- Job: carries the tilting head of a hanging battery gripper below its column. 20 a year.
- Datum: the tilt axis, horizontal. The column's steel foot plate is flat, 40 mm above it, and this part is fixed there for good.
- Pivot: a shoulder bolt, 12 mm in diameter, with 30.5 mm between its head and its nut's washer.
- On the bolt turns a lever, 13.5 mm wide over its bearing flanges and rounded to 15 mm radius about the axis. Its arm leaves toward the operator, below the axis.
- The lever stands on a cross-piece 25 mm deep, whose top is 23 mm below the axis. All of this tilts 0 to 15 degrees and must stay clear.
- Pull on the bolt: 1,650 N downward at most.
- Workshop air with some battery acid.

The part has to hold both ends of the bolt and leave the lever free between them. I mill it from 30 mm square S355 bar, which welds well to the foot plate.

A 14 mm slot leaves the lever 0.25 mm a side and makes two cheeks of 8 mm. Over the cheeks it is 30 mm, so the bolt's nut seats on the shoulder with 0.5 mm to spare and can't pinch them. Each cheek takes 825 N on 12 x 8 mm, or 8.6 MPa.

The slot runs to 32 mm above the axis with 6.5 mm root radii, leaving 8 mm of solid steel at the weld. It is open front and back for the lever's arm. The cheeks end 15 mm below the axis, 8 mm above the cross-piece when level, with 9 mm corners.

Welding can pull the cheeks out of line, so both 12 mm holes are reamed together afterwards.

The model, in build123d:

```python
"""Fork. The origin is on the tilt axis."""

from build123d import *

column_z = 398
foot_t = 8
pivot_z = 350
pivot_d = 12
fork_w, fork_gap, fork_throat, fork_root, fork_corner = 30, 14, 8, 6.5, 9
fork_top = column_z - foot_t - pivot_z  # above the pivot


def profile(*corners):
    """A closed outline through corners (x, y) or (x, y, radius)."""
    with BuildSketch() as sketch:
        Polygon(*[c[:2] for c in corners], align=None)
        for corner in corners:
            if len(corner) == 3:
                fillet(sketch.vertices().sort_by_distance((*corner[:2], 0))[0], corner[2])
    return sketch.sketch if sketch.sketch.faces()[0].normal_at().Z > 0 else Sketch([-sketch.sketch.faces()[0]])


half = fork_w / 2
with BuildPart() as part:
    with BuildSketch(Plane.YZ):
        add(profile((-half, -half, fork_corner), (half, -half, fork_corner), (half, fork_top), (-half, fork_top)))
        Circle(pivot_d / 2, mode=Mode.SUBTRACT)
    extrude(amount=half, both=True)
    with BuildSketch(Plane.XZ):
        with Locations((0, fork_top - fork_throat)):
            RectangleRounded(fork_gap, 2 * fork_top, fork_root, align=(Align.CENTER, Align.MAX))
    extrude(amount=fork_w, both=True, mode=Mode.SUBTRACT)

result = part.part
```
